This closes the base of a mobile robot and carries its upper half, about 320 N through four pillars. From its centre (x right, y forward, mm), the pillars' M6 screws are at (±125, -145) and (±185, 60). Below, it rests on eight posts with M4 threads at 241.8 radius, 25 and 59 degrees either side of front and rear. Two spring bridges have M5 threads at (±160, ±16) and M8 nuts, 15 across corners, at (±160, ±42); their positions scatter slightly. A laser scanner sits at (0, 160) on M3 screws 40 × 40 apart, with its lead in the middle. A 40 mm cable duct passes at (0, -182) and a 25 mm pipe at (-122, -60). A flat cover disc, fixed by M4 screws 220 × 220 apart, lies on top. The surrounding shell has 262 inner radius. The robot must stay light; 300 a year.

Everything here is a hole in a flat disc, so I laser cut it from 5 mm 6061-T6, drill, countersink and tap it in a jig, and anodise it. It weighs about 2.7 kg; steel would add 5 kg.

The radius of 252 mm leaves 10 mm to the shell and over 5 mm of metal outside the post screws. Those screws are countersunk, so that the cover disc lies flat. Its own M4 threads get seven turns in 5 mm.

The bridges scatter, so their M5 screws pass 5.8 mm holes, and their nuts stand free in 18 mm ones. Duct and pipe get 40.5 and 26 mm.

For strength I take a hard case: half the load, 160 N, on one pillar, carried by a tongue only 40 mm wide and 80 mm long to the nearest post. That is 12.8 N m on the 129 mm³ left beside the post screw's countersink, or 99 MPa, little more than a third of the alloy's yield.

The model, in build123d:

```python
"""Top plate."""

from build123d import *

SIDES = (-1, 1)
CLEAR = {3: 3.4, 4: 4.5, 5: 5.5, 6: 6.6}  # clearance holes, ISO 273 medium
SINK = {4: 9.0, 5: 11.2}  # countersinks for ISO 10642 heads
CHASSIS_Z = 81
CHASSIS_T = 5
TOP_T = 5
TOP_R = 252
FLOOR_Z = CHASSIS_Z + CHASSIS_T
POST_FACE = 261.8
POST_HOLES = (20, 34)
ROD_X = 160
ROD_Y = 42
ROD_NUT_ROOM = 18
BRIDGE_BOLTS = 32
BRIDGE_FLOAT = 5.8
POST_ANGLES = (25, 59)
LINER_BOLTS = (220, 220)
SLIT_POSTS = [(side * x, y) for x, y in ((125, -145), (185, 60)) for side in SIDES]
DUCT_Y = -182
DUCT_SPIGOT = 40
LIDAR_Y = 160
LIDAR_BOLTS = (40, 40)
OVERFLOW = (-122, -60)
DOWN_D = 25


def corners(size, x=0, y=0):
    """The four places of a rectangular bolt pattern."""
    return [(x + i * size[0] / 2, y + j * size[1] / 2) for i in SIDES for j in SIDES]


POST_TURNS = [turn + side * angle for turn in (0, 180) for angle in POST_ANGLES for side in SIDES]
POSTS = [Rot(0, 0, turn) * Pos(0, -POST_FACE, FLOOR_Z) for turn in POST_TURNS]
RODS = corners((2 * ROD_X, 2 * ROD_Y))
BRIDGE_HOLES = corners((2 * ROD_X, BRIDGE_BOLTS))


def plan(place):
    return place.position.X, place.position.Y


POST_HEADS = [plan(post * Pos(0, POST_HOLES[0])) for post in POSTS]


def punch(*groups):
    """Round holes: each group is (places, diameter)."""
    with BuildSketch() as holes:
        for places, diameter in groups:
            with Locations(*places):
                Circle(diameter / 2)
    return holes.sketch


TOP_TAPS, TOP_SINKS = [(corners(LINER_BOLTS), 4)], [(POST_HEADS, 4)]

with BuildPart() as plate:
    with BuildSketch():
        Circle(TOP_R)
        add(punch(*TOP_TAPS, (SLIT_POSTS, CLEAR[6]), ([(0, DUCT_Y)], DUCT_SPIGOT + 0.5), ([(0, LIDAR_Y)], 16), (corners(LIDAR_BOLTS, 0, LIDAR_Y), CLEAR[3]),
                  (RODS, ROD_NUT_ROOM), (BRIDGE_HOLES, BRIDGE_FLOAT), ([OVERFLOW], DOWN_D + 1)), mode=Mode.SUBTRACT)
    extrude(amount=TOP_T)
    for places, size in TOP_SINKS:
        with Locations(*[(*place, TOP_T) for place in places]):
            CounterSinkHole(CLEAR[size] / 2, SINK[size] / 2, counter_sink_angle=90)

result = plate.part
```
